Design the front end of a sealed servo motor. It carries the motor on the machine and holds the fixed bearing and the shaft seal. Distances run rearwards from the mounting face.

- Machine: 130 mm square face, pilot 110 h7 and 5 mm high, four 9 mm holes on a 145 mm circle at the corners. The machine's flat plate covers the whole face outside the pilot.
- Housing: starts at 14 mm, bored 122 mm, with four M6 threads on a 136 mm circle, 13.5° anticlockwise of the corner holes seen from behind.
- Bearing: 25 x 52 x 15, from 4 to 19 mm, held both ways.
- Seal: 42 mm outside, 7 mm wide, from -4 to 3 mm.
- Behind it: the winding starts at 18.8 mm between radii 38 and 54; the rotor's 62 mm end starts at 26.6 mm.

The bearing brings 661 N across and 330 N along; peak torque is 25 N m. Outdoors-grade sealing is not needed, but IP65 is. We need 20,000 a year.

The part combines a plate, a bearing boss and two centring rings, so at 20,000 a year I die-cast it in A380 and turn only the fitting faces, with 0.6 mm of stock.

A solid plate would be slow to cast. The web round the bearing is 4 mm thick, stiffened by eight ribs behind, and the corners are cored 9 mm deep between the screw bosses.

The bearing's boss runs back to 23.5 mm, which leaves 3.1 mm to the rotor. Its seat ends at a shoulder in front and has a 55 mm circlip groove behind, so thrust is held both ways. A 1 mm lip parts the seal's bore from the bearing.

A spigot 5.5 mm long enters the housing. Its groove leaves 1.15 mm for a 1.5 mm O-ring, a squeeze of 23%. The M6 heads sink 6.5 mm, so their 6 mm height stays below the mounting face.

The model, in build123d:

```python
"""Front flange."""

import math
from functools import cache
from build123d import *

FRAME, FLANGE_T, FLANGE_CORNER = 130, 14, 10
PILOT_D, PILOT_H, PILOT_BORE = 110, 5, 100
BOLT_CIRCLE, BOLT_HOLE, BOLT_ANGLE = 145, 9, 45
RECESS_Z, RIB_Z, RIB_W, HUB_Z, HUB_D = -1, -3, 4.5, -4.5, 63
TIE_R = 68
TIE_ANGLE = 58.5
TIE_HOLE = 6.6
TIE_CBORE = 10.5
TIE_SINK = 6.5
BORE = 122
STOCK, DRAFT_OUT, DRAFT_IN = 0.6, 1, 2.5
SPIGOT_L, SPIGOT_PLAY, SPIGOT_BORE, LEAD_IN = 5.5, 0.04, 116, 0.6
GROOVE_FROM = 1.6
GROOVE_W = 2
GROOVE_DEPTH = 1.15
FRONT_WEB_Z = 3
POCKET_RIM, POCKET_FROM_D, POCKET_FROM_X, POCKET_DEPTH, TIE_BOSS_D, BOLT_BOSS_D, POCKET_RIB = 2, 124.6, 15.5, 9, 13.8, 15.6, 3
POCKET_TO = FRAME / 2 - POCKET_RIM
FRONT_BEARING = (25, 52, 15, 33.6)
FRONT_BEARING_AT = 4
FRONT_BOSS_D = 59
FRONT_BOSS_END = 23.5
SEAL_D, SEAL_W, SEAL_AT, SEAL_LIP_BORE = 42, 7, -4, 38
BORE_CLIP_GROOVE = 55
BORE_CLIP_SLOT = 2.15
FRONT_SEAT_FIT = 0.01
UP = (Align.CENTER, Align.CENTER, Align.MIN)


def polar(r, angle):
    return r * math.cos(math.radians(angle)), r * math.sin(math.radians(angle))


def outline(points, plane=Plane.XY):
    """A closed sketch through (x, y) or (x, y, corner radius)."""
    with BuildSketch(plane) as sketch:
        with BuildLine():
            Polyline(*[p[:2] for p in points], close=True)
        make_face()
        for x, y, radius in (p for p in points if len(p) == 3):
            fillet(sketch.vertices().sort_by_distance((x, y, 0))[0], radius)
    return sketch.sketch


def half_section(points):
    """The sketch of a round feature, from (radius, z)."""
    return outline(points, Plane.XZ)


def spigot(d, z, way):
    """The turned outline of a spigot for a bore d, from its root at z: O-ring groove and lead-in."""
    r, floor = (d - SPIGOT_PLAY) / 2, d / 2 - GROOVE_DEPTH
    steps = [(r, 0), (r, GROOVE_FROM), (floor, GROOVE_FROM), (floor, GROOVE_FROM + GROOVE_W), (r, GROOVE_FROM + GROOVE_W), (r, SPIGOT_L - LEAD_IN), (r - LEAD_IN, SPIGOT_L)]
    return [(radius, z + way * step) for radius, step in steps]


def corner_pockets(corner, z, depth, bolts=False):
    """The pockets that core out a shield's four corners, between its spigot and the screws' bosses. corner: their outer bounds in the first one."""
    with BuildSketch() as mouths:
        add(outline([(POCKET_FROM_X, POCKET_FROM_X), (POCKET_TO, POCKET_FROM_X), *corner, (POCKET_FROM_X, POCKET_TO)]))
        Circle(POCKET_FROM_D / 2, mode=Mode.SUBTRACT)
        with Locations(polar(TIE_R, TIE_ANGLE)):
            Circle(TIE_BOSS_D / 2, mode=Mode.SUBTRACT)
        if bolts:
            with Locations(polar(BOLT_CIRCLE / 2, BOLT_ANGLE)):
                Circle(BOLT_BOSS_D / 2, mode=Mode.SUBTRACT)
            Rectangle(2 * FRAME, POCKET_RIB, rotation=BOLT_ANGLE, mode=Mode.SUBTRACT)
    with BuildPart() as pockets:
        for mouth in (face for face in mouths.faces() if face.area > 20):
            with BuildPart(mode=Mode.PRIVATE) as pocket:
                extrude(mouth.fillet_2d(1, mouth.vertices()), amount=depth)
                draft(pocket.faces() - pocket.faces().filter_by(Plane.XY), Plane.XY, math.copysign(2 * DRAFT_OUT, depth))
            with Locations((0, 0, z)), PolarLocations(0, 4):
                add(pocket.part)
    return pockets.part


@cache
def flange_pockets():
    cut = POCKET_TO - FLANGE_CORNER + 2 * POCKET_RIM
    return corner_pockets([(POCKET_TO, cut), (cut, POCKET_TO)], FLANGE_T + STOCK, -POCKET_DEPTH - STOCK, bolts=True)


@cache
def front_flange_casting():
    pilot, hub, room, boss = PILOT_D / 2 + STOCK, HUB_D / 2, SPIGOT_BORE / 2, FRONT_BOSS_D / 2
    seat, back, spigot_end = FRONT_BEARING[1] / 2 - STOCK, FLANGE_T + STOCK, FLANGE_T + SPIGOT_L
    with BuildPart() as casting:
        with BuildSketch(Plane.XY.offset(back)):
            RectangleRounded(FRAME, FRAME, FLANGE_CORNER)
        extrude(amount=-back - STOCK, taper=DRAFT_OUT)
        # pilot ring, recess and hub
        revolve(half_section([(0, 0), (pilot + 0.2, 0), (pilot, -PILOT_H), (PILOT_BORE / 2, -PILOT_H, 1), (PILOT_BORE / 2 - 0.8, RECESS_Z, 1),
                              (hub + 0.8, RECESS_Z, 1), (hub, HUB_Z, 1.5), (0, HUB_Z)]), Axis.Z)
        with BuildSketch(Plane.XY):
            with PolarLocations((hub + PILOT_BORE / 2) / 2, 4, BOLT_ANGLE):
                Rectangle(PILOT_BORE / 2 - hub + 4, RIB_W + 0.5)
        ribs = extrude(amount=RIB_Z, taper=12, mode=Mode.PRIVATE)
        add([rib.fillet(1, rib.edges().group_by(Axis.Z)[0]) for rib in ribs.solids()])
        # spigot, bearing boss and the ribbed room between them
        revolve(half_section([(0, FLANGE_T), (BORE / 2 + STOCK + 0.2, FLANGE_T), (BORE / 2 + STOCK, spigot_end), (boss - 1, spigot_end), (boss - 1, FRONT_BOSS_END), (0, FRONT_BOSS_END)]), Axis.Z)
        with Locations((0, 0, FRONT_WEB_Z)):
            Cone(boss + 0.9, boss, FRONT_BOSS_END - FRONT_WEB_Z, align=UP)
        with BuildPart(mode=Mode.SUBTRACT):
            revolve(half_section([(boss + 1, FRONT_WEB_Z, 1.2), (room - 0.7, FRONT_WEB_Z, 2), (room, spigot_end), (boss + 0.176, spigot_end)]), Axis.Z)
            with BuildSketch(Plane.XY.offset(FRONT_WEB_Z - 1)):
                with PolarLocations((boss + room) / 2, 8, 22.5):
                    Rectangle(room - boss + 6, 3)
            extrude(amount=FLANGE_T - FRONT_WEB_Z, taper=DRAFT_IN, mode=Mode.SUBTRACT)
        # cored bore and cored leads of the holes
        revolve(half_section([(0, HUB_Z), (SEAL_D / 2 - STOCK + 0.1, HUB_Z), (SEAL_D / 2 - STOCK - 0.25, SEAL_AT + SEAL_W - STOCK), (SEAL_LIP_BORE / 2 - STOCK, SEAL_AT + SEAL_W - STOCK),
                              (SEAL_LIP_BORE / 2 - STOCK + 0.2, FRONT_BEARING_AT + 0.4), (seat - 0.2, FRONT_BEARING_AT + 0.4), (seat + 0.3, FRONT_BOSS_END), (0, FRONT_BOSS_END)]), Axis.Z, mode=Mode.SUBTRACT)
        with Locations((0, 0, -STOCK)):
            with PolarLocations(BOLT_CIRCLE / 2, 4, BOLT_ANGLE):
                Cone(BOLT_HOLE / 2 - 1, BOLT_HOLE / 2 - 0.35, back + STOCK, align=UP, mode=Mode.SUBTRACT)
            with PolarLocations(TIE_R, 4, TIE_ANGLE):
                Cone(TIE_CBORE / 2 - 0.4, TIE_CBORE / 2 - 0.8, TIE_SINK, align=UP, mode=Mode.SUBTRACT)
                Cone(TIE_HOLE / 2 - 1, TIE_HOLE / 2 - 0.35, back + STOCK, align=UP, mode=Mode.SUBTRACT)
        add(flange_pockets(), mode=Mode.SUBTRACT)
    return casting.part


FLANGE_FACE = [(PILOT_D / 2 - LEAD_IN, -PILOT_H), (PILOT_D / 2, LEAD_IN - PILOT_H), (PILOT_D / 2, 0)]
SEAL_BORE = [(SEAL_D / 2 + LEAD_IN, HUB_Z), (SEAL_D / 2, HUB_Z + LEAD_IN), (SEAL_D / 2, SEAL_AT + SEAL_W), (SEAL_LIP_BORE / 2, SEAL_AT + SEAL_W)]
FRONT_SEAT_R = (FRONT_BEARING[1] - FRONT_SEAT_FIT) / 2
FRONT_SEAT = [(FRONT_SEAT_R + LEAD_IN, FRONT_BOSS_END), (FRONT_SEAT_R, FRONT_BOSS_END - LEAD_IN), (FRONT_SEAT_R, FRONT_BEARING_AT), (SEAL_LIP_BORE / 2, FRONT_BEARING_AT)]
BORE_CLIP_AT = FRONT_BEARING_AT + FRONT_BEARING[2]

with BuildPart() as flange:
    add(front_flange_casting())
    # turned: mounting face and pilot, back face and spigot, seal bore and bearing seat
    revolve(half_section([(PILOT_D / 2 - LEAD_IN, -PILOT_H - 1), *FLANGE_FACE, (FRAME, 0), (FRAME, -PILOT_H - 1)]), Axis.Z, mode=Mode.SUBTRACT)
    revolve(half_section([(FRAME, FLANGE_T), *spigot(BORE, FLANGE_T, 1), (FRAME, FLANGE_T + SPIGOT_L)]), Axis.Z, mode=Mode.SUBTRACT)
    revolve(half_section([(0, HUB_Z), *SEAL_BORE, *FRONT_SEAT[::-1], (0, FRONT_BOSS_END)]), Axis.Z, mode=Mode.SUBTRACT)
    with Locations((0, 0, BORE_CLIP_AT)):
        Cylinder(BORE_CLIP_GROOVE / 2, BORE_CLIP_SLOT, align=UP, mode=Mode.SUBTRACT)
    with Locations(Plane.XY.rotated((180, 0, 0))):
        with PolarLocations(BOLT_CIRCLE / 2, 4, BOLT_ANGLE):
            Hole(BOLT_HOLE / 2, FLANGE_T)
        with PolarLocations(TIE_R, 4, -TIE_ANGLE):
            CounterBoreHole(TIE_HOLE / 2, TIE_CBORE / 2, TIE_SINK, FLANGE_T)

result = flange.part
```
